Turning this ring through 88° opens and closes the iris of a microscope condenser. It runs in a 41 mm bore, on a track outside a 38.4 mm circle, and under a lip with a 38 mm bore that lies 2.2 mm above the track; heights are from the track. Eight equally spaced blade pins, 1.5 mm across, stand up to 1.5 mm into it and move between 12.7 and 15.6 mm from the axis, while a 1 mm thick lever must pass through a slot from 3.4 to 5.2 mm, fixed by two M2 x 4 screws 14.5 mm from the axis and 22.5° either side of its centre line. A spring leaf standing 0.4 mm into the bore presses on the rim with 4 N. The light needs 22 mm, and yearly need is 2,000.

The ring slides under grease against aluminium, so I choose brass C360, which also turns and taps cleanly. It is turned, slotted with a small cutter, tapped and blackened.

The rim is 2 mm high, giving 0.2 mm of end play under the lip. A 37 mm hub rises through the lip to 3.8 mm and puts the lever in the middle of its slot, with 0.4 mm free above and below.

Eight blind radial slots, 1.6 mm wide and 1.8 mm deep, take the pins. Their end centres lie at 12.6 and 16.1 mm, just beyond the pins' travel, and 0.8 mm of metal remains towards the 22 mm opening. The lever's tapped holes fall midway between slots.

The rim's lower edge has a 0.6 mm chamfer. It is larger than the leaf's 0.4 mm, so the ring pushes the leaf aside as it is lowered in.

The part in FreeCAD (millimetres):

```python
"""Actuator ring."""

import FreeCAD as App
import Part
from FreeCAD import Vector
from math import cos, radians, sin

PLAY = 0.08
IRIS_BORE = 41
BLADES = 8
PIN_HOLE = 1.6
APERTURE = 22
ACTUATOR_RIM, ACTUATOR_H, ACTUATOR_HUB, ACTUATOR_LEAD = 2, 3.8, 37, 0.6
SLOT_FROM, SLOT_TO, SLOT_DEPTH = 12.6, 16.1, 1.8
LEVER_SCREW_R = 14.5


def polar(r, angle, z=0):
    return Vector(r * cos(radians(angle)), r * sin(radians(angle)), z)


def radial_slot(start, end, width, depth):
    """A round-ended slot along x, with its end centres at start and end."""
    r = width / 2
    outline = Part.Wire([
        Part.LineSegment(Vector(start, -r, 0), Vector(end, -r, 0)).toShape(),
        Part.Arc(Vector(end, -r, 0), Vector(end + r, 0, 0), Vector(end, r, 0)).toShape(),
        Part.LineSegment(Vector(end, r, 0), Vector(start, r, 0)).toShape(),
        Part.Arc(Vector(start, r, 0), Vector(start - r, 0, 0), Vector(start, -r, 0)).toShape(),
    ])
    return Part.Face(outline).extrude(Vector(0, 0, depth))


LEVER_HOLES = [polar(LEVER_SCREW_R, side * 180 / BLADES) for side in (-1, 1)]

rim = Part.makeCylinder((IRIS_BORE - PLAY) / 2, ACTUATOR_RIM)
rim = rim.makeChamfer(ACTUATOR_LEAD, [e for e in rim.Edges if e.CenterOfMass.z < 0.001])
hub = Part.makeCylinder(ACTUATOR_HUB / 2, ACTUATOR_H)
ring = rim.fuse(hub).removeSplitter()
ring = ring.cut(Part.makeCylinder(APERTURE / 2, ACTUATOR_H))

slot = radial_slot(SLOT_FROM, SLOT_TO, PIN_HOLE, SLOT_DEPTH)
cutters = [slot.rotated(Vector(0, 0, 0), Vector(0, 0, 1), i * 360 / BLADES)
           for i in range(BLADES)]
cutters += [Part.makeCylinder(2 / 2, ACTUATOR_H, p) for p in LEVER_HOLES]

result = ring.cut(cutters)
Part.show(result)
```
